Fix a toothed pulley to a gearbox shaft so that it can't slip or rattle when a robot's wrist reverses. Peak torque is 24 N m, both ways, many times a minute.

Heights run from the pulley's free end. The pulley is 30 mm long. Its bore is a cone, 1:8 on diameter, Ø21.1 at the gearbox end. Four 4.5 mm holes on a 29 mm circle pass right through it. It is aluminium, and its belt flanges are 1.5 mm rings staked to its ends.

The gearbox shaft is plain, Ø16, with no key. Its end lies at 5 mm and its shoulder, Ø19, at 36.5 mm. The pulley's height sets the belt's line, so the shoulder must locate your part.

It has to come off again for service with hand tools. Dry, inside a housing. 800 a year.

A plain shaft and a conical bore call for a slit cone that closes on the shaft as the pulley is drawn over it. C45, turned and blackened, is strong enough for the threads and springs back when released.

The cone grows from 18 mm at the shaft's end to 21.25 mm at a flange of 38 × 5.5 mm, which lies against the shoulder. One 1.5 mm slit runs the whole length. Taper and bore are turned in one chucking, so the pulley runs true.

Four M4 threads in the flange take screws through the pulley. At 4 kN each they pull 16 kN, so the grip is 16 000 × 0.15 / (0.0625 + 0.15) × 0.008 m ≈ 90 N m, less what it takes to close the slit. That is about three times the peak. A 1 mm gap between pulley and flange leaves room to draw up. So slim a cone holds by itself, and takes 16 000 × (0.15 − 0.0625) / (0.0625 + 0.15) ≈ 6.6 kN to part. A puller can hook only the thin belt flange, and would bend its rim over the teeth. Without threads of its own the pulley doesn't come off with hand tools, so its designer is asked for two M4 threads, opposite each other on the 29 mm circle and midway between its holes. They fill the last 10 mm before the bush's flange; the 20 mm from the free end are drilled 4.5 mm, because the M4 × 35 screws have only 20 mm of thread and their shanks would jam in a longer one. Two of the screws then push on the bush's flange with 3.3 kN each and drive the pulley off. The bush fits the pulley's holes in four positions; the fitter picks one with the slit a quarter turn from these threads, so that the screws meet whole metal.

The model, in FreeCAD:

```python
"""J4 taper bush. z = 0 is the pulley's lower end; the flange lies against the shoulder of the gearbox's shaft."""

import math

import FreeCAD as App
import Part
from FreeCAD import Vector

LEAD_IN = 0.5


def circle_of(count, pcd, first=0):
    """Points of a bolt circle."""
    turns = [math.radians(first + 360 * k / count) for k in range(count)]
    return [(pcd / 2 * math.cos(t), pcd / 2 * math.sin(t)) for t in turns]


COLLAR_SLIT = 1.5
GEARBOX_SHAFT_D = 16
J4_BELT = (890, 25)
BELT_ROOM = 1
PULLEY_FLANGE_T = 1.5
BUSH_TIP, BUSH_FROM, BUSH_TAPER, BUSH_GAP, BUSH_FLANGE, BUSH_BOLTS = 18, 5, 1 / 8, 1, (38, 5.5), circle_of(4, 29, 45)


def revolved(profile):
    """A body of revolution from a profile of (diameter, z)."""
    points = [Vector(d / 2, 0, z) for d, z in profile]
    face = Part.Face(Part.makePolygon(points + points[:1]))
    return face.revolve(Vector(0, 0, 0), Vector(0, 0, 1), 360)


def bush_d(z):
    return BUSH_TIP + (z - BUSH_FROM) * BUSH_TAPER


SMALL_PULLEY_H = J4_BELT[1] + 2 * BELT_ROOM + 2 * PULLEY_FLANGE_T
BUSH_NECK = SMALL_PULLEY_H + BUSH_GAP
BUSH_TOP = BUSH_NECK + BUSH_FLANGE[1]

bush = revolved([
    (GEARBOX_SHAFT_D, BUSH_FROM),
    (BUSH_TIP, BUSH_FROM),
    (bush_d(BUSH_NECK), BUSH_NECK),
    (BUSH_FLANGE[0], BUSH_NECK),
    (BUSH_FLANGE[0], BUSH_TOP),
    (GEARBOX_SHAFT_D + 2 * LEAD_IN, BUSH_TOP),
    (GEARBOX_SHAFT_D, BUSH_TOP - LEAD_IN),
])
holes = [Part.makeCylinder(4 / 2, BUSH_FLANGE[1], Vector(x, y, BUSH_NECK)) for x, y in BUSH_BOLTS]
# A quarter turn from the slit the flange stays whole: there two screws in the pulley's threads push it off
slit = Part.makeBox(BUSH_FLANGE[0], COLLAR_SLIT, BUSH_TOP - BUSH_FROM, Vector(-BUSH_FLANGE[0], -COLLAR_SLIT / 2, BUSH_FROM))

result = bush.cut(holes).cut(slit)
Part.show(result)
```
